Eight vessels in a row hold 0.2 mL samples for real-time PCR and receive the caps that close them. Measured up from the tips, the cycler's wells take a 17° included cone, 6.0 mm across at 11 mm; they stand at 9.0 mm pitch, with the next row 9 mm away. The cap flanges land at 20.5 mm. From there each hollow plug reaches 2.1 mm down, with a 5.3 mm nose, a 5.42 mm neck and, 1.75 mm down, a 5.70 ±0.04 mm bead whose back lies at 40° to the axis; the bead must seal and catch. A closed tube sees 1.6 bar at 95 °C and 5 N from the lid. The row is spun at 2,000 g and may be autoclaved open at 121 °C. Samples must heat fast, light must not cross between wells, and tube 1 must be recognisable. We need 5 million a year.

The cap's bead sets the bore. A 5.58 mm groove leaves it 0.12 mm tight for the seal, and a 5.45 mm ridge above, with a 40° underside, catches its back. A 6.3 mm mouth and a gentle ramp lead the plug in.

The strip is injection moulded in white-filled medical PP, which stands the autoclave and stretches enough for the 2.4% ridge to strip off its core pin. The cone matches the well outside and is 0.25 mm thick, for fast heating. The body is thicker, up to about 0.37 mm.

An 8.0 mm shoulder gives the melt a thick ring to spread through and leaves 1.0 mm to the next row. Above it the collar narrows to 6.4 mm, so that only 0.41 mm of wall has to stretch round the bead. That recess needs side slides, which also form the 7.0 mm rim, the seven webs and the raised bars that mark tube 1. The webs join below the groove.

The part in CadQuery (millimetres):

```python
"""Tube strip."""

from math import cos, radians, sin, tan
import cadquery as cq

TUBES, PITCH = 8, 9.0  # the pitch of 96-well blocks, racks and multichannel pipettes
END_X = (TUBES - 1) * PITCH / 2
EDGE_R = 0.1
DRAFT = 2  # on the outside of the rims
CATCH_ANGLE = 40  # from the axis, under the ridge and on the bead's back: holds, and still peels
HEIGHT = 20.5
CONE_D, CONE_H, CONE_ANGLE = 6.0, 11.0, 17  # seats in a cycler's 0.2 mL well
BODY_D, CONE_BLEND, SHOULDER_BLEND = 6.2, 10, 0.5
SHOULDER_D, SHOULDER_Z, SHOULDER_H = 8.0, 16.3, 1.2
SHOULDER_LAND = 0.1  # blunts the shoulder's feather edge
COLLAR_D = 6.4
MARK_Z, MARK_L, MARK_W, MARK_H, MARK_SLOPE = 18.2, 1.6, 0.6, 0.2, 15
RIM_D, RIM_H = 7.0, 1.0
LEDGE_DRAFT = 0.05  # slope of the shoulder's top and the rim's underside, for the slides
WEB_H = 0.9
WEB_W = 1.4
WALL = 0.25  # thin cone, for fast heating
MOUTH_D, FLARE_D, FLARE_DEPTH = 6.3, 5.65, 0.35  # lead-in for plug and pipette tip, then a gentle ramp to the ridge
RIDGE_D, RIDGE_DEPTH, RIDGE_LAND = 5.45, 1.5, 0.1  # the catch: the bead snaps under it and overhangs it by 0.125 a side
SEAT_D, SEAT_DEPTH, SEAT_DRAFT = 5.58, 2.5, 0.6  # sealing groove under the ridge
BORE_D, BORE_DEPTH, BORE_FOOT_D = 5.5, 3.4, 5.35  # from the seat to the inner cone


def make_tube():
    half = radians(CONE_ANGLE / 2)
    tip_r = (CONE_D / 2 - CONE_H * tan(half)) * cos(half) / (1 - sin(half))
    inner_cone_h = CONE_H - ((CONE_D - BORE_FOOT_D) / 2 - WALL / cos(half)) / tan(half)
    seat_top = RIDGE_DEPTH + (SEAT_D - RIDGE_D) / 2 / tan(radians(CATCH_ANGLE))
    seat_foot_r = SEAT_D / 2 - (SEAT_DEPTH - seat_top) * tan(radians(SEAT_DRAFT))

    def tip_point(r, angle):
        return (r * cos(angle), tip_r + r * sin(angle))

    arc_end = -half
    arc_mid = (radians(-90) + arc_end) / 2

    # corners from the outer cone over the rim to the inner cone, each with its fillet radius
    corners = [
        ((CONE_D / 2, CONE_H), CONE_BLEND),
        ((BODY_D / 2, SHOULDER_Z - SHOULDER_H), SHOULDER_BLEND),
        ((SHOULDER_D / 2, SHOULDER_Z - SHOULDER_LAND), 0),  # shoulder
        ((SHOULDER_D / 2, SHOULDER_Z), 0),
        ((COLLAR_D / 2, SHOULDER_Z + LEDGE_DRAFT), EDGE_R),  # collar
        ((COLLAR_D / 2, HEIGHT - RIM_H - LEDGE_DRAFT), EDGE_R),
        ((RIM_D / 2, HEIGHT - RIM_H), 0),  # rim
        ((RIM_D / 2 - RIM_H * tan(radians(DRAFT)), HEIGHT), EDGE_R),
        ((MOUTH_D / 2, HEIGHT), EDGE_R),
        ((FLARE_D / 2, HEIGHT - FLARE_DEPTH), EDGE_R),  # flare
        ((RIDGE_D / 2, HEIGHT - RIDGE_DEPTH + RIDGE_LAND), EDGE_R),  # ridge
        ((RIDGE_D / 2, HEIGHT - RIDGE_DEPTH), EDGE_R),
        ((SEAT_D / 2, HEIGHT - seat_top), EDGE_R),  # seat
        ((seat_foot_r, HEIGHT - SEAT_DEPTH), 0),
        ((BORE_D / 2, HEIGHT - BORE_DEPTH), 0),
        ((BORE_FOOT_D / 2, inner_cone_h), CONE_BLEND),
    ]
    outline = (
        cq.Workplane("XY")
        .moveTo(0, 0)
        .threePointArc(tip_point(tip_r, arc_mid), tip_point(tip_r, arc_end))
        .polyline([p for p, _ in corners] + [tip_point(tip_r - WALL, arc_end)], includeCurrent=True)
        .threePointArc(tip_point(tip_r - WALL, arc_mid), (0, WALL))
        .close()
    )
    section = cq.Sketch().face(outline.val())
    for (x, z), radius in corners:
        if radius:
            section.reset().vertices(cq.selectors.NearestToPointSelector((x, z, 0))).fillet(radius)
    section.reset()
    return cq.Workplane("XZ").placeSketch(section).revolve(360, (0, 0, 0), (0, 1, 0))


tube = make_tube().val()
tubes = (
    cq.Workplane("XY")
    .rarray(PITCH, PITCH, TUBES, 1)
    .eachpoint(lambda loc: tube.moved(loc))
)
webs = (  # webs, from wall to wall
    cq.Workplane("XY", origin=(0, 0, SHOULDER_Z))
    .rarray(PITCH, PITCH, TUBES - 1, 1)
    .rect(PITCH - (COLLAR_D + SEAT_D) / 2, WEB_W)
    .extrude(WEB_H)
)
strip = webs.union(tubes)

for side in (-1, 1):  # bars that mark tube 1
    plane = cq.Plane((-END_X, side * (COLLAR_D / 2 - EDGE_R), MARK_Z), (0, 0, 1), (0, side, 0))
    bar = cq.Workplane(plane).slot2D(MARK_L, MARK_W).extrude(EDGE_R + MARK_H, taper=MARK_SLOPE)
    strip = strip.union(bar)

result = strip
```
